At each end of a servo rotor sits a ring where balancing mass can be added. 20,000 rings a year.

- Shaft: knurled seat 22.08 mm across; the ring must hold by itself at 6,000 rpm
- Axial room: 3 mm between the core and the shaft's collar
- The core's end sheet has five pegs, 3 mm across and 0.5 high, evenly spaced at radius 17; the ring must lie flat on that sheet
- Magnets begin at radius 22.54 on the core; the ring must not short their field
- One ring turns partly inside a fixed bore of 46.98 mm
- Balancing is by putty, placed at any angle round the shaft

A ring next to the magnets should not be magnetic, so it is aluminium 5052-H32, 3 mm thick to fill the room given. It is a flat shape with round holes, which suits a progressive die. The bore is then reamed to 22 mm, because a sheared edge alone would give an uneven press fit on the knurl.

Ten holes of 4 mm at radius 17 do two jobs. Five clear the core's 3 mm pegs, so the ring lies flat. All ten take putty, at steps of 36 degrees, and hold it against being thrown outward. Each has a volume of about 38 mm³, less the peg.

The outside is 44 mm. That keeps the ring inside the magnets' inner radius and leaves 1.5 mm to the fixed bore. At least 3 mm of metal remains outside the holes.

The part in FreeCAD (millimetres):

```python
"""Balance ring. Its holes take the last sheet's pegs and the balancing putty."""

import math

import FreeCAD as App
import Part
from FreeCAD import Vector

CORE_BORE = 22
POLES = 10
ROTOR_PEG_R = 17
BALANCE_D, BALANCE_T, BALANCE_HOLE = 44, 3, 4

ring = Part.makeCylinder(BALANCE_D / 2, BALANCE_T)
holes = [Part.makeCylinder(CORE_BORE / 2, BALANCE_T + 2, Vector(0, 0, -1))]
for i in range(POLES):
    a = 2 * math.pi * i / POLES
    peg = Vector(ROTOR_PEG_R * math.cos(a), ROTOR_PEG_R * math.sin(a), -1)
    holes.append(Part.makeCylinder(BALANCE_HOLE / 2, BALANCE_T + 2, peg))

result = ring.cut(holes)
Part.show(result)
```
